On a helicopter's hollow 15 mm mast, this hub joins the main gear to the mast and sets the mast's height. Datum: the lower bearing's top face, z up.

- Bearings of 15 x 28 lie below z = 0 and above z = 46. The hub may touch only their inner rings, 19 mm across.
- The mast is pushed in from above. An M5 cross bolt at z = 9 ties it.
- The gear has a 26.03 bore and a 3 mm web whose underside lies at z = 25, with six M4 clearance holes on a 42 mm circle.
- Grease collars of 26.6 bore surround the hub from z = 15 to 18.3 and from z = 34.5 to 42.5.
- Screw heads stand up to z = 19.5, from radius 29 outward.
- Torque is 72 N m at peak. Lift of 745 N passes from mast through hub to the upper bearing.
- Quantity: 100 a year.

All the interfaces are round and share one axis, so the hub is turned from 7075 bar and then cross-drilled.

Its length of 46 fills the gap between the bearings, which locates the mast without shims. Noses 19 across and 1 mm high keep it off the outer rings. The bore is 15.02, with a lead-in at the top where the mast enters.

The barrel is 26 across, which centres the gear and leaves 0.3 to the grease collars. The flange runs from z = 19 to 25: above the lower collar, and directly under the gear's web. Its 54 mm diameter leaves 4 mm outside the M4 threads and stays 2 mm inside the screw heads.

At peak the cross bolt pushes with 72,000/15 = 4,800 N on each wall, or 4,800/(5.5 × 5) = 175 MPa. 7075 bears that with a wide margin.

The part in CadQuery (millimetres):

```python
"""Gear hub. Fills the gap between two inner rings, and so locates the mast."""

import cadquery as cq

LEAD_IN = 0.5
DECK_T = 12
LOWER_Z = 420
UPPER_Z = 478
HUB_Z = LOWER_Z + DECK_T
HUB_L = UPPER_Z - HUB_Z
HUB_D = 26
HUB_BOLT = 9
HUB_FLANGE = 25
GEAR_PCD = 42
MAST_D = 15

r, bore = HUB_D / 2, MAST_D / 2 + 0.01
hub = (
    cq.Workplane("XZ")
    .polyline([(bore, 0), (9.5, 0), (9.5, 1), (r, 1), (r, HUB_FLANGE - 6), (27, HUB_FLANGE - 6), (27, HUB_FLANGE), (r, HUB_FLANGE), (r, HUB_L - 2), (r - 1, HUB_L - 1),
               (9.5, HUB_L - 1), (9.5, HUB_L), (bore + LEAD_IN, HUB_L), (bore, HUB_L - LEAD_IN)])
    .close()
    .revolve(360, (0, 0), (0, 1))
)

gear_holes = (
    cq.Workplane("XY", origin=(0, 0, HUB_FLANGE))
    .polarArray(GEAR_PCD / 2, 30, 360, 6)
    .circle(4 / 2)
    .extrude(-6)
)  # M4
bolt_hole = cq.Workplane("YZ", origin=(0, 0, HUB_BOLT)).circle(5.1 / 2).extrude(HUB_D, both=True)

result = hub.cut(gear_holes).cut(bolt_hole)
```
